- Turning half of the joint on top of a cymbal stand's column; it also holds the boom.
- Datum: the pivot axis, and the middle plane of the meshing teeth.
- Mating half: 56 mm drum, 25 mm thick, with 36 pointed radial teeth from 18 to 21.5 mm radius, flanks 40 degrees from the axis.
- An M8 x 50 hex bolt, fixed against turning in this part, must stand 41.5 mm past the datum plane. A 12.5 mm spring round it rests 4.5 mm behind that plane.
- The boom, a 15.9 mm tube whose coat adds 0.12 mm to the diameter, crosses the pivot axis at right angles, slides and rolls, and is locked by an M6 screw with a square nut (10 x 10 x 5 mm) and a 19 x 15 mm pad.
- Loads: 10 N m about the pivot, 25 N along the boom, 1,700 N from the screw.
- 20,000 a year, indoors.

Teeth, boom sleeve and clamp come out as one PA6-GF30 moulding, made round the bolt so that its hexagon is locked in.

The front is a 56 mm cup with a 3 mm floor, a 2.5 mm rim and nine 2 mm ribs behind the tooth ring, which keeps the walls even. A 21 mm hub surrounds the bolt and carries the spring.

The boom's sleeve, 24 mm outside, runs across the back with its axis 25 mm behind the teeth. That leaves about 2.8 mm of nylon between the bolt's head and the bore. The bore has 0.4 mm of play on ribs round the bare tube, of which the coat leaves 0.28 mm, and its draft runs out both ways from the middle for two side cores.

Opposite the pivot, a boss reaches 18 mm beyond the boom's surface for screw, nut and pad. Its pocket opens to the side, clear of the boom.

The model, in FreeCAD:

```python
"""Boom holder. The boom joint's turning half, moulded round its bolt, with the boom's sleeve across its back.

The origin is on the pivot axis, 12.5 mm behind the middle plane of the meshing teeth; +z points to the mating half."""

import FreeCAD as App
import Part
from FreeCAD import Vector
from math import cos, pi, radians, sin, sqrt, tan

TUBE_D = 15.9
PLAY = 0.4
BORE_RIBS = 6
RELIEF = 0.25
GUIDE_RIB = 2.5
LEAD = 1.5
DRAFT = 1
BORE_DRAFT = 0.75
FIT_DRAFT = 0.5
WALL, FLOOR = 2.5, 3  # of the mouldings
SCREW_L = 30
SCREW_HOLE = 6.4
NUT_W, NUT_T, NUT_AT, NUT_SEAT, NUT_BITE = 10, 5, 7.2, 11, 0.4  # DIN 557 M6, between two crush ribs
TUBE_PAD = (TUBE_D, 19, 15)
PAD_T, PAD_H, PAD_TRAVEL, FLANGE, FLANGE_AT = 3.5, 9, 0.8, 1.5, 2.3
PAD_WRAP = 0.2
BOSS_L, BOSS_WALL = 18, 4
DRUM_D, DRUM_T, DRUM_EDGE, SEAM = 56, 25, 3, 0.4
TEETH, TOOTH_R, TOOTH_L, TOOTH_FLAT, FLANK = 36, 18, 3.5, 0.1, 40
RIBS, RIB_T, RIB_TOP = 9, 2, 8
BOLT_D = 8
BOLT_L = 50
BOLT_AF = 13
BOLT_SEAT = 4
SOCKET_D = 24
HALF, DRUM_R = DRUM_T / 2, DRUM_D / 2
O, X, Y, Z = Vector(0, 0, 0), Vector(1, 0, 0), Vector(0, 1, 0), Vector(0, 0, 1)
BOOM_BORES = [
    App.Placement(Vector(0, 0, -HALF), App.Rotation(Vector(0, 0, -1), Vector(0, way, 0), Vector(way, 0, 0), "ZXY"))
    for way in (1, -1)
]
BOOM_CLAMP = App.Placement(Vector(0, 0, -HALF - TUBE_D / 2), App.Rotation(Y, X, Vector(0, 0, -1), "ZXY"))


def slope(length, angle=BORE_DRAFT):
    return length * tan(radians(angle))


def block(length, width, height, draft):
    """Stands on the middle of its base, and narrows upward on all four sides."""
    x, y, inset = length / 2, width / 2, slope(height, draft)
    wedge = Part.makeWedge(-x, 0, -y, inset - y, inset - x, x, height, y, y - inset, x - inset)
    return wedge.rotated(O, X, 90)


def turned(points):
    """A profile of (radius, height) points, revolved round the z axis."""
    profile = [Vector(r, 0, z) for r, z in points]
    return Part.Face(Part.makePolygon(profile + profile[:1])).revolve(O, Z, 360)


def ribbed_bore(d, length, rib):
    """Room for a tube that comes in from +z: a bore with draft, and narrow ribs with a lead-in, on which the tube bears."""
    r, mouth = d / 2, d / 2 + RELIEF + slope(length, FIT_DRAFT)
    one_rib = block(r, rib, length, FIT_DRAFT).translated(Vector(r, 0, 0))
    ribs = [one_rib.rotated(O, Z, (180 + 360 * i) / BORE_RIBS) for i in range(BORE_RIBS)]
    core = turned([(0, 0), (r, 0), (r, length - LEAD), (mouth + RELIEF, length), (0, length)])
    return Part.makeCone(r + RELIEF, mouth, length).cut(ribs).fuse(core)


def guide(d, length):
    """The tube slides; a pad on the +x side presses it on two ribs, so that it isn't flattened."""
    return ribbed_bore(d + PLAY, length, GUIDE_RIB)


def pocket_outline(x, width, low, high, corner):
    """Across the x axis, with its two upper corners rounded."""
    y, bend = width / 2, corner * (1 - cos(pi / 4))
    right, left = [
        [
            Vector(x, way * y, low),
            Vector(x, way * y, high - corner),
            Vector(x, way * (y - bend), high - bend),
            Vector(x, way * (y - corner), high),
        ]
        for way in (1, -1)
    ]
    curves = [
        Part.LineSegment(left[0], right[0]),
        Part.LineSegment(right[0], right[1]),
        Part.Arc(right[1], right[2], right[3]),
        Part.LineSegment(right[3], left[3]),
        Part.Arc(left[3], left[2], left[1]),
        Part.LineSegment(left[1], left[0]),
    ]
    return Part.Wire([curve.toShape() for curve in curves])


def pad_pocket(d, along, across, mouth):
    """Open toward +x: a window for the saddle, ledges under the pad's flange, and a narrow slot in which ribs seat and grip the nut."""
    back, top, floor = PAD_H + PAD_TRAVEL, NUT_AT + NUT_T, (along + PLAY) / 2
    rooms = []
    for width, low, high, end, corner in (
        (across + PLAY - 2 * FLANGE, -PAD_WRAP * d - 1, PAD_T, floor - FLANGE, 0.5),
        (across + PLAY, FLANGE_AT - PAD_TRAVEL, back, floor, 1),
        (NUT_SEAT, PAD_T, top, floor, 0.5),
    ):
        sections = [
            pocket_outline(x, width + 2 * grow, low - grow, high + grow, corner + grow)
            for x, grow in ((-end, 0), (mouth, slope(mouth + end, FIT_DRAFT)))
        ]
        rooms.append(Part.makeLoft(sections, True, True))
    pocket = rooms[0].fuse(rooms[1]).fuse(rooms[2])
    stop = block(2 * (top - back), RIB_T, floor - NUT_W / 2, FIT_DRAFT)
    pocket = pocket.cut(stop.rotated(O, Y, 90).translated(Vector(-floor, 0, top)))
    rib_l = floor + NUT_W / 2
    rib_r = RIB_T / 2 - slope(rib_l, FIT_DRAFT)
    rib = turned([(0, 0), (RIB_T / 2, 0), (rib_r, rib_l), (rib_r / 2, rib_l + LEAD), (0, rib_l + LEAD)])
    rib = rib.rotated(O, Y, 90)
    for way in (1, -1):
        pocket = pocket.cut(
            rib.translated(Vector(-floor, way * (NUT_W - NUT_BITE + RIB_T) / 2, (back + top) / 2))
        )
    return pocket


def screw_hole():
    return Part.makeCone(
        SCREW_HOLE / 2, SCREW_HOLE / 2 + slope(SCREW_L), SCREW_L, Vector(0, 0, NUT_AT + NUT_T - 1)
    )


def tooth_height(r, flat=0):
    """Above the joint's middle plane, where a tooth has narrowed to this flat."""
    return (pi * r / TEETH - flat) / 2 / tan(radians(FLANK))


def tooth_gap():
    """One gap of a face gear. The teeth are pointed from end to end, so that they slide into mesh from any angle."""
    sections = []
    for r in (TOOTH_R - 1, TOOTH_R + TOOTH_L + 1):
        root, top = tooth_height(r), tooth_height(r, TOOTH_FLAT / 2)
        points = [(r, 0, HALF - root), *[(r, way * slope(root + top, FLANK), HALF + top) for way in (1, -1)]]
        sections.append(Part.makePolygon([Vector(*p) for p in points + points[:1]]))
    return Part.makeLoft(sections, True, False)


def star(r, rib_l, inset, z):
    """Outline of a round hub with ribs, moved inward by the inset, which is also the radius in the corners between them."""
    corner = Vector(sqrt(r**2 - (RIB_T / 2) ** 2), RIB_T / 2, z)
    tip = Vector(rib_l - inset, RIB_T / 2 - inset, z)
    side = Vector(corner.x, RIB_T / 2 - inset, z)
    foot = Vector(corner.x * (1 - inset / r), corner.y * (1 - inset / r), z)
    inward = (side - corner) + (foot - corner)
    bend = corner + inward * (inset / inward.Length)
    between = Vector((r - inset) * cos(pi / RIBS), (r - inset) * sin(pi / RIBS), z)
    edges = []
    for i in range(RIBS):
        this = App.Rotation(Z, (180 + 360 * i) / RIBS)
        following = App.Rotation(Z, (540 + 360 * i) / RIBS)
        start = this.multVec(Vector(tip.x, -tip.y, z))
        tip_1, side_1, bend_1, foot_1 = [this.multVec(p) for p in (tip, side, bend, foot)]
        tip_2, side_2, bend_2, foot_2 = [
            following.multVec(Vector(p.x, -p.y, z)) for p in (tip, side, bend, foot)
        ]
        curves = [
            Part.LineSegment(start, tip_1),
            Part.LineSegment(tip_1, side_1),
            Part.Arc(side_1, bend_1, foot_1),
            Part.Arc(foot_1, this.multVec(between), foot_2),
            Part.Arc(foot_2, bend_2, side_2),
            Part.LineSegment(side_2, tip_2),
        ]
        edges += [curve.toShape() for curve in curves]
    return Part.Wire(edges)


def drum(hub_d):
    """Half a joint: a ribbed cup that is open toward +z, with a ring of teeth."""
    front_l, room_l, room_r = HALF - SEAM / 2, DRUM_T - FLOOR, DRUM_R - WALL
    front = Part.makeCone(DRUM_R, DRUM_R - slope(front_l, DRAFT), front_l)
    back = Part.makeCone(DRUM_R, DRUM_R - slope(HALF, DRAFT), HALF, O, Vector(0, 0, -1))
    back = back.makeFillet(DRUM_EDGE, [e for e in back.Edges if e.CenterOfMass.z < 0.01 - HALF])
    room = Part.makeCone(room_r, room_r - slope(room_l), room_l, Vector(0, 0, HALF), Vector(0, 0, -1))
    cup = front.fuse(back).cut(room)

    inner, outer = TOOTH_R + slope(DRUM_T - FLOOR), TOOTH_R + TOOTH_L - slope(DRUM_T - FLOOR)
    gap = tooth_gap()
    gaps = [gap.rotated(O, Z, (90 + 360 * i) / TEETH) for i in range(TEETH)]
    teeth = turned([
        (TOOTH_R, FLOOR - HALF),
        (TOOTH_R + TOOTH_L, FLOOR - HALF),
        *[(r, HALF + tooth_height(r, TOOTH_FLAT)) for r in (outer, inner)],
    ])
    teeth = teeth.rotated(O, Z, 180 / RIBS).cut(gaps)

    rib_l = DRUM_R - WALL + PLAY
    sections = [
        star(hub_d / 2, rib_l, inset, z)
        for inset, z in ((0.001, FLOOR - HALF), (slope(HALF - FLOOR + RIB_TOP), RIB_TOP))
    ]
    hub = Part.makeLoft(sections, True, True)
    return cup.fuse(teeth).fuse(hub)


def hex_bolt(d, length, across_flats, head):
    r = across_flats / 2 / cos(pi / 6)
    corners = [Vector(r * cos(i * pi / 3), r * sin(i * pi / 3), 0) for i in range(6)]
    hexagon = Part.Face(Part.makePolygon(corners + corners[:1]))
    return hexagon.extrude(Vector(0, 0, head)).fuse(Part.makeCylinder(d / 2, length, Vector(0, 0, -length)))


def make_pivot_bolt():
    return hex_bolt(BOLT_D, BOLT_L, BOLT_AF, 5.3)


d, length, width = TUBE_PAD

foot = SOCKET_D / 2 - slope(DRUM_EDGE, DRAFT)
points = [(-SOCKET_D / 2, 0), (SOCKET_D / 2, 0), (foot, DRUM_EDGE), (-foot, DRUM_EDGE)]
web = Part.Face(Part.makePolygon([Vector(-DRUM_R, y, z - HALF) for y, z in points + points[:1]]))
sleeve = (
    Part.makeCylinder(SOCKET_D / 2, DRUM_D, Vector(-DRUM_R, 0, -HALF), X)
    .fuse(web.extrude(Vector(DRUM_D, 0, 0)))
    .common(
        Part.makeCone(DRUM_R - PLAY, DRUM_R - PLAY - slope(DRUM_T, DRAFT), DRUM_T, O, Vector(0, 0, -1))
    )
)

boss_h = TUBE_D / 2 + BOSS_L
boss = block(length + 2 * BOSS_WALL + 1, width + 2 * BOSS_WALL, boss_h, DRAFT)
ends = [e for e in boss.Edges if e.CenterOfMass.z > boss_h - 0.01 and abs(e.CenterOfMass.x) > 1]
boss = boss.makeFillet(length / 2, ends).rotated(O, X, 180).translated(Vector(0, 0, -HALF))

holder = drum(BOLT_AF + BOLT_D).fuse(sleeve).fuse(boss)
boom_bore = guide(TUBE_D, DRUM_R)
for place in BOOM_BORES:
    bore = boom_bore.copy()
    bore.Placement = place * boom_bore.Placement
    holder = holder.cut(bore)
for room in (pad_pocket(d, width, length, SOCKET_D / 2), screw_hole()):
    room.Placement = BOOM_CLAMP * room.Placement
    holder = holder.cut(room)

bolt = make_pivot_bolt().rotated(O, X, 180).translated(Vector(0, 0, BOLT_SEAT))
result = holder.cut(bolt).removeSplitter()
Part.show(result)
```
